Twenty steel balls, 3 mm in diameter and evenly spaced, lock a prosthetic hand into its forearm socket. This part lies behind them and decides whether they stand out or sink in. Locked, they must reach 37.0 mm across; after a turn of 9 degrees they must sink below the socket's 36 mm bore. It turns inside a cage of 31.2 mm bore, round a hub of 18.88 mm, in a space 2.2 mm high. Four fixed 2 mm dowels pass through that space at 12 mm radius, 90 degrees apart. A 2 mm roll pin, also at 12 mm radius and 20.2 degrees on from a dowel when locked, turns the part, and a spring of about 3 N returns it. Whenever the hand is pulled, the balls press inward on it. It is greased and shut in. 800 a year.

The balls press on small spots, so the ring is hardened 420 stainless. Its outline is flat, which suits laser cutting from sheet, and at 2 mm thick it has 0.2 mm of play in its space.

The lands are ground to 31 mm, and two 3 mm balls on top make 37.0 mm. Between them are twenty hollows of 3 mm radius, 0.6 mm deep, which let the balls sink to 35.8 mm. The pitch is 18 degrees, so a turn of 9 moves every ball from the middle of a land to the middle of a hollow. Each land is about 1.5 mm long.

Four notches, open to the 19.4 mm bore, let the dowels pass. They are 4.3 mm long, enough for the dowel and the 9 degree turn with 0.4 mm over. The roll pin presses into a 2 mm hole, drilled before hardening.

The model, in build123d:

```python
"""Lock ring."""

import math
from build123d import *

PRESS = 0.02  # interference of press fits
SMALL_PIN = 2
WRIST_RANGE = 230
BALLS = 20
LOCK_D, LOCK_BORE, LOCK_T, LOCK_DROP, LOCK_RELIEF_R, LOCK_TURN = 31, 19.4, 2, 0.6, 3, 180 / BALLS
RELEASE_AT = 345
DOG_SPAN = 90
DOWELS = 4
STOP_R = 12


def polar(r, angle):
    return r * math.cos(math.radians(angle)), r * math.sin(math.radians(angle))


PIN_HALF, ROLL_PIN_HALF = (math.degrees(math.asin(r / STOP_R)) for r in (SMALL_PIN / 2, SMALL_PIN / 2 + PRESS))
DOG_START = -WRIST_RANGE / 2 - PIN_HALF - DOG_SPAN  # the dog is a separate quarter ring that pushes the roll pin to unlock; here it rests against a dowel
DOG_TRAVEL = RELEASE_AT - 360 + PIN_HALF - DOG_START
RELEASE_PIN_ANGLE = DOG_START + DOG_SPAN + DOG_TRAVEL + ROLL_PIN_HALF - LOCK_TURN
DOWEL_ANGLES = [DOG_START - PIN_HALF + 360 * k / DOWELS for k in range(DOWELS)]


def lock_ring_face(stock=0.0, kerf=0.0):
    """The lock ring in the flat, with stock on its lands; with kerf, the path of the beam."""
    notch = SMALL_PIN + 0.4 - kerf
    with BuildSketch() as flat:
        Circle((LOCK_D + stock + kerf) / 2)
        Circle((LOCK_BORE - kerf) / 2, mode=Mode.SUBTRACT)
        with PolarLocations(LOCK_D / 2 - LOCK_DROP + LOCK_RELIEF_R, BALLS):
            Circle(LOCK_RELIEF_R - kerf / 2, mode=Mode.SUBTRACT)
        with Locations([Rot(0, 0, a - LOCK_TURN / 2) * Pos(STOP_R + notch / 2, 0) for a in DOWEL_ANGLES]):
            RectangleRounded(6, notch + STOP_R * math.radians(LOCK_TURN), notch / 2, align=(Align.MAX, Align.CENTER), mode=Mode.SUBTRACT)
    return flat.face()


with BuildPart() as ring:
    extrude(lock_ring_face(), LOCK_T, (0, 0, 1))
    with Locations(polar(STOP_R, RELEASE_PIN_ANGLE)):
        Hole(SMALL_PIN / 2)

result = ring.part
```
